Servo motor shaft, 3,000 a year. Stations x run rearward from the mounting face; sizes in mm.

- Pulley: x −41.5 to −12, bore tapered 1:10, 22 across when extended to x −11; 5 × 5 × 18 key. An M12 × 1.25 nut and two 2.5 washers pull it on from a seat at x −36.5.
- Belt: 700 N sideways at x −29.75; 17 N m peak, reversing.
- Lip seal for 28, lip near x 0, 2,000 rpm, coolant outside.
- Front bearing 30 × 62 × 16 at x 5 to 21, held both ways; 1.5 circlip in front.
- Rotor: brass ring (bore 36), core (bore 36.04) and second ring, x 28.5 to 98.5, shrunk on from the rear. The core's tab is 5 wide and reaches in to radius 16.
- Rear bearing 20 × 47 × 14 at x 107 to 121.
- Encoder hub: bore 9, 12 deep, face at x 135, clamped by a central M4. The shield hole before it is 22.

Everything behind the front bearing goes on from the rear, so diameters fall that way from a 40 mm collar. The collar stops the bearing on one side and the rotor's first ring on the other. A 28.6 mm groove takes the circlip.

The rotor seat is 36.08 mm: 0.04 mm tight in the core and 0.08 mm in the rings. A 5 mm keyway, floor at radius 15.8, takes the tab and is open to the rear. Both bearing journals are 0.01 mm over size.

The highest nominal bending stress is where the 22 mm part ends, at x −7: 700 × 22.75 / 1,045 = 15 MPa. C45 carries that easily, and its seal track can be hardened against the lip.

The track's lead-in is 1.25 mm high and 3 mm long, from x −7 to −4: a slope of 23°. A lip for 28 needs a start at 25.5 mm and a slope of 15–30°. A plain 0.5 mm chamfer at 45° would start at 27 mm, 1.5 mm too wide, and the lip could be cut or rolled over as the seal goes on, which lets coolant in. Both edges of the lead-in are polished round; the lip runs on the full 28 mm, about 4 mm behind it.

The encoder stub is 8.98 mm and ends at x 146, 1 mm short of the hub's floor, so the hub seats on the shoulder at x 135.

It is turned from both ends and the keyways are milled. Seats and taper are ground after hardening, so that they run true to each other.

The model, in build123d:

```python
"""Shaft. Its stations x lie along z, from the mounting face toward the rear; y is up."""

from math import copysign
from build123d import *

STACK_X = 36
LEAD_IN = 0.5
SEAL_BORE = 28
FRONT_BEARING, FRONT_BEARING_X = (30, 62, 16), 5  # 6206
RETAINER_X = FRONT_BEARING_X + FRONT_BEARING[2]
SHEET = 0.5
SPIGOT_SHEETS = 5
CORE_X = STACK_X - SPIGOT_SHEETS * SHEET
SEAT_D = 36
SEAT_PRESS = 0.08
TAB_W = 5
TAB_FLOOR_R = 15.8
RING_T = 5
TIP_X = -55
TIP_D = 12
TIP_RELIEF_D, TIP_RELIEF_W = 10, 2.5
TAPER_X, TAPER_END_X, TAPER_D, TAPER = -35, -11, 22, 0.1
SEAL_SEAT_X, JOURNAL_X, COLLAR_D, BEARING_PRESS = -7, 1, 40, 0.01
SEAL_LEAD_D, SEAL_LEAD_L = 25.5, 3  # 23 degrees, for the seal's lip; both edges are polished round
CIRCLIP_D = 28.6
CIRCLIP_GROOVE_W = 1.6
SEAT_END_X, REAR_SHOULDER_D, TAIL_X, TAIL_D = 100, 26, 122, 18
STUB_X, STUB_END_X, STUB_D, STUB_PLAY, STUB_THREAD = 135, 146, 9, 0.02, 8
KEY_X, KEY_W, KEY_L, KEY_FLOOR_R = -23, 5, 18, 7.3
REAR_BEARING = (20, 47, 14)
REAR_BEARING_X = 107


def taper_d(x):
    return TAPER_D - TAPER * (TAPER_END_X - x)


def half_section(points):
    """The half section of a turned shape, from (diameter, z) corners."""
    with BuildSketch(Plane.XZ) as section:
        Polygon(*[(d / 2, z) for d, z in points], align=None)
    return section.sketch


def deck(height):
    """A level plane at this height above the shaft's axis: x along the shaft, y across."""
    return Plane((0, height, 0), x_dir=(0, 0, 1), z_dir=(0, 1, 0))


def step(d, start, end, stock=0):
    """(diameter, x) corners of a chamfered step of a shaft, with stock on its diameter."""
    return [(d - 2 * LEAD_IN, start), (d + stock, start + copysign(LEAD_IN + stock / 2, end - start)), (d + stock, end)]


COLLAR_END_X = CORE_X - RING_T
FRONT_JOURNAL_D, REAR_JOURNAL_D, CORE_SEAT_D = FRONT_BEARING[0] + BEARING_PRESS, REAR_BEARING[0] + BEARING_PRESS, SEAT_D + SEAT_PRESS


def shaft_front(stock=0):
    return [(TIP_D - 2, TIP_X), (TIP_D, TIP_X + 1), (TIP_D, TAPER_X), (taper_d(TAPER_X) + stock, TAPER_X), (TAPER_D + stock, TAPER_END_X), (TAPER_D + stock, SEAL_SEAT_X),
            (SEAL_LEAD_D + stock, SEAL_SEAT_X), (SEAL_BORE + stock, SEAL_SEAT_X + SEAL_LEAD_L), (SEAL_BORE + stock, JOURNAL_X), *step(FRONT_JOURNAL_D, JOURNAL_X, RETAINER_X, stock), *step(COLLAR_D, RETAINER_X, COLLAR_END_X)]


def shaft_rear(stock=0):
    return [*step(STUB_D - STUB_PLAY, STUB_END_X, STUB_X, stock), *step(TAIL_D, STUB_X, TAIL_X), *step(REAR_JOURNAL_D, TAIL_X, REAR_BEARING_X, stock),
            *step(REAR_SHOULDER_D, REAR_BEARING_X, SEAT_END_X), *step(CORE_SEAT_D, SEAT_END_X, COLLAR_END_X, stock)]


def groove(d, z, width):
    return half_section([(d, z), (d + 6, z), (d + 6, z + width), (d, z + width)])


with BuildPart() as shaft:
    revolve(half_section([(0, TIP_X), *shaft_front(), *shaft_rear()[::-1], (0, STUB_END_X)]), Axis.Z)
    revolve(groove(TIP_RELIEF_D, TAPER_X - TIP_RELIEF_W, TIP_RELIEF_W), Axis.Z, mode=Mode.SUBTRACT)
    revolve(groove(CIRCLIP_D, FRONT_BEARING_X - CIRCLIP_GROOVE_W, CIRCLIP_GROOVE_W), Axis.Z, mode=Mode.SUBTRACT)
    with BuildSketch(deck(KEY_FLOOR_R)), Locations((KEY_X, 0)):
        SlotOverall(KEY_L, KEY_W)
    extrude(amount=KEY_W, mode=Mode.SUBTRACT)
    # Keyway for the tabs of the rotor sheets, open to the rear
    with BuildSketch(deck(TAB_FLOOR_R)):
        SlotCenterPoint(((CORE_X + SEAT_END_X) / 2, 0), (SEAT_END_X, 0), TAB_W)
    extrude(amount=TAB_W, mode=Mode.SUBTRACT)
    with Locations((0, 0, STUB_END_X)):
        Hole(4 / 2, STUB_THREAD)

result = shaft.part
```
